A sliding jaw runs on a ball rail under a welded box beam, and the beam's face is neither flat nor straight enough for it. Provide the rail's seat.

Datum is the rail's rear end, on the beam's centre line. The beam is 40 mm wide with a 4 mm wall. The rail is 15 mm wide and 280 mm long, with five M4 × 16 screws at 20, 80, 140, 200 and 260 mm. Their heads sit 9.7 mm above the rail's foot. Behind each screw the beam has a 6 mm hole. The carriages are 34 mm wide, and pass 4 mm above the rail's foot.

Clamping puts 180 N m into the rail, through two carriages 90 mm apart. The rail must lie straight, and go back to the same line after a change. Oil mist; one per gripper, 20 a year.

The seat has to be true after welding, not before. So a bar of S355 is sawn over size and welded to the beam, and only then milled and tapped in one clamping. The cut takes out whatever these welds have pulled out of line.

Finished, it is 280 mm long, 40 mm wide like the beam, and 8 mm thick under the rail. The M4 × 16 screws reach 16 − 9.7 = 6.3 mm into it, over one and a half diameters. Each carriage pulls or pushes with about 180 / 0.09 = 2 kN, and the screws nearest to the pulling one take most of that. The tapped holes go right through, and the tap runs out into the beam's 6 mm holes.

Along one side the bar stays 2 mm higher, up to 7.5 mm from the middle. The rail is pushed against this edge, which makes it straight and brings a new rail to the same line. At 2 mm it stays 2 mm below the carriages.

CAD program (build123d, mm):

```python
"""Rail bar. Welded under the frame, then milled to the rail's seat and reference edge; z runs from the frame to the rail."""

from build123d import *

FRAME_WIDE = 40
RAIL_WIDE = 15
RAIL_LONG = 280
RAIL_HOLES = range(20, 280, 60)
RAIL_BAR = 8
RAIL_EDGE = 2


def outline(*corners, on=Plane.XY):
    """A flat shape through corners (x, y) or (x, y, radius)."""
    with BuildSketch(on) as shape:
        Polygon(*[c[:2] for c in corners], align=None)
        for c in corners:
            if len(c) > 2:
                fillet(shape.vertices().sort_by_distance((c[0], c[1], 0))[0], c[2])
    return shape.sketch


half, edge, top = FRAME_WIDE / 2, -RAIL_WIDE / 2, RAIL_BAR + RAIL_EDGE
with BuildPart() as piece:
    extrude(outline((-half, 0), (half, 0), (half, RAIL_BAR), (edge, RAIL_BAR), (edge, top), (-half, top), on=Plane.YZ), RAIL_LONG)
    with Locations(*[(x, 0) for x in RAIL_HOLES]):
        Hole(4 / 2)

result = piece.part
```
